Between a rigid saddle and the back of a patient's hand, this pad has to keep the average pressure under 20 kPa at the usual load of 25 N, and survive 80 N now and then. Taking the saddle's centre line and front edge as datum, its underside is 74 mm wide over the first 16 mm and 48 mm wide from there to 37 mm back, with its outer corners rounded at 3 mm; it is flat to 24 mm each side, then bends toward the palm by 26 degrees at 23 mm radius on the little-finger side and by 12 degrees at 44 mm on the thumb side. The nearest knuckle lies 8 mm ahead of the front edge and must stay free, there is about 4 mm of height to fill, and 40 pads a year are used indoors against brace cloth.

Pressure sets the area. The pad measures about 69 mm along the curve by 16 mm at the front, plus a stem of 46 by 21 mm: about 2,070 mm² in all. At 25 N that is 12 kPa on average. At 80 N it is 39 kPa, which is acceptable only briefly.

Foam sheet 4 mm thick fills the height. I laser-cut it flat, because the outline needs no tool and the two wings can take the saddle's curve as they are glued on. The tightest radius on the hand's side is 19 mm, gentle for 4 mm foam.

The stem is 1 mm narrower than the saddle on each side, and the wings end 1 to 2 mm inside its tips. The foam's side edges are therefore backed by the saddle and less likely to peel. The wings' four corners are rounded at 3 mm, as the saddle's are: square ones would stand up to 0.5 mm out past those, with nothing behind them. The front edge is level with the saddle's, so the knuckle keeps its 8 mm.

CAD program (FreeCAD, mm):

```python
"""Knuckle pad.

x runs toward the thumb from the saddle's centre line, y toward the fingers, z out of the back of the hand.
The saddle's front edge lies at y = 233, and the flat of its underside at z = -9.3.
"""

import FreeCAD as App
import Part
from FreeCAD import Vector

BASE_T = 4
HEAD_Y = 217
BAR_T = 5.3
BAR_YS = (196, 233)
BAR_CORNER = 3
PAD_T, PAD_FLAT, PAD_STEM, PAD_LEG = 4, 24, 23, 2
PAD_BENDS = {-1: (19, 26), 1: (40, 12)}  # radius and angle by which it follows the hand, on the little-finger side and on the thumb side

rear, front = BAR_YS


def pad_face(rise, leg):
    """The line across the hand that lies so far above the pad's underside: a flat, and at each side a bend and a straight leg."""
    z = -BASE_T - BAR_T - PAD_T
    edges = [Part.LineSegment(Vector(-PAD_FLAT, front, z + rise), Vector(PAD_FLAT, front, z + rise)).toShape()]
    ends = []
    for s, (radius, angle) in PAD_BENDS.items():
        centre = Vector(s * PAD_FLAT, front, z - radius)
        bend = [centre + App.Rotation(Vector(0, 1, 0), s * angle * t).multVec(Vector(0, 0, radius + rise)) for t in (0, 0.5, 1)]
        end = bend[-1] + App.Rotation(Vector(0, 1, 0), s * angle).multVec(Vector(s * leg, 0, 0))
        edges += [Part.Arc(*bend).toShape(), Part.LineSegment(bend[-1], end).toShape()]
        ends.append(end)
    return edges, ends


(top, top_ends), (underside, ends) = pad_face(PAD_T, PAD_LEG), pad_face(0, PAD_LEG)
sides = [Part.LineSegment(a, b).toShape() for a, b in zip(top_ends, ends)]
profile = Part.Wire(Part.sortEdges(top + underside + sides)[0])
pad = Part.Face(profile).extrude(Vector(0, HEAD_Y - front, 0))

for (s, (radius, angle)), b in zip(PAD_BENDS.items(), ends):  # the wings' corners are rounded like the saddle's, so that it backs them
    waste = Part.makeBox(4 * BAR_CORNER, front - HEAD_Y + 2, 4 * PAD_T,
                         Vector(-2 * BAR_CORNER, HEAD_Y - 1, -2 * PAD_T))
    wing = Part.makeBox(4 * BAR_CORNER, front - HEAD_Y, 4 * PAD_T,
                        Vector(-2 * BAR_CORNER - 2 * s * BAR_CORNER, HEAD_Y, -2 * PAD_T))
    wing = wing.makeFillet(BAR_CORNER, [e for e in wing.Edges if abs(e.CenterOfMass.z) < 1e-6])
    waste = waste.cut(wing)
    waste.Placement = App.Placement(Vector(b.x, 0, b.z), App.Rotation(Vector(0, 1, 0), s * angle))
    pad = pad.cut(waste)

stem = Part.makeBox(2 * PAD_STEM, HEAD_Y - rear, PAD_T, Vector(-PAD_STEM, rear, -BASE_T - BAR_T - PAD_T))
stem = stem.makeFillet(BAR_CORNER, [e for e in stem.Edges
                                    if abs(e.CenterOfMass.y - rear) < 1e-6
                                    and abs(abs(e.CenterOfMass.x) - PAD_STEM) < 1e-6])

result = pad.fuse(stem).removeSplitter()
Part.show(result)
```
